When a pool robot's pump stops, the debris in its filter must not fall back out of the inlet. This part covers the inlet from above, opens with the flow and falls shut by itself.

Datum: the inlet chimney's centre, on its flat roof (mm).
- The roof is 2.5 thick. Its opening runs from x = -8 to 13 and y = -74 to 74.
- Four 3 mm holes in the roof at x = -12, y = ±21 and ±63, are there for fixing. Under the roof, the chimney's walls stand 14.3 to each side in x.
- The roof reaches about ±16.4 in x and ±79 in y. Filter panels stand 18.8 to each side in x.
- It must open to 60° at no more than 3 mbar, turning near x = -8.

No tools or loose hardware for fitting. Chlorinated water, 6 to 34 °C, with grit and leaves. Yearly need: 80,000.

One piece of rubber can be flap, hinge and fixing at once, with no pin for grit to jam. EPDM stands chlorine and stays soft in cold water. It is pressed and cured in a mould.

The flap is 33 × 156 mm and 1.5 mm thick. It laps the opening by 3.5 mm at its free edge and 4 mm at the ends, and stays clear of the panels.

A groove about 6 mm wide thins it to 0.85 mm beside the opening's edge. Bending that strip to 60° takes about 3.5 MPa × 8 mm⁴ × 1.05 / 6 mm = 4.9 N mm, and a third more, 6.5 N mm, because so wide a strip cannot curl crosswise as it bends. At 3 mbar the opening gives 0.93 N at 9 mm, or 8.4 N mm, so it opens within the 3 mbar allowed, at about 2.3 mbar. This rests on an assumed rubber stiffness and needs a test.

Four studs with 4.1 mm barbs push through the 3 mm holes and snap under the roof.

The part in CadQuery (millimetres):

```python
"""Inlet flap. z = 0 is the top of the chimney's roof; the chimney's centre is at x = 0, y = INLET_Y."""

import math
import cadquery as cq

THIN = 2.5
INLET_Y = -40
INLET_LONG = 150
INLET_WIDE = 24
FLAP_THICK = 1.5
FLAP_HINGE = 0.85
FLAP_HOLE = 3
FLAP_ROOT = -8
FLAP_STUDS = [(FLAP_ROOT - 4, INLET_Y + y) for y in (-63, -21, 21, 63)]

r = FLAP_HOLE / 2
stud = (  # its barb snaps under the chimney's roof
    cq.Workplane("XZ")
    .polyline([(0, 0), (r - 0.05, 0), (r - 0.05, -THIN), (r + 0.55, -THIN), (r - 0.6, -THIN - 3), (0, -THIN - 3)])
    .close()
    .revolve(360, (0, 0), (0, 1))
)

flap = (
    cq.Workplane("XY", origin=(0, INLET_Y, 0))
    .rect(INLET_WIDE + 9, INLET_LONG + 6)
    .extrude(FLAP_THICK)
    .edges("|Z")
    .fillet(3)
)

lean = (FLAP_THICK - FLAP_HINGE) * math.tan(math.radians(20))
hinge = (  # about 2.3 mbar open it to 60 degrees at this hinge
    cq.Workplane("XZ", origin=(0, INLET_Y, 0))
    .polyline([
        (FLAP_ROOT - 1.5, FLAP_THICK),
        (FLAP_ROOT - 1.5 + lean, FLAP_HINGE),
        (FLAP_ROOT + 5 - lean, FLAP_HINGE),
        (FLAP_ROOT + 5, FLAP_THICK),
    ])
    .close()
    .extrude(INLET_LONG, both=True)
)
flap = flap.cut(hinge)

for x, y in FLAP_STUDS:
    flap = flap.union(stud.translate((x, y, 0)))

result = flap
```
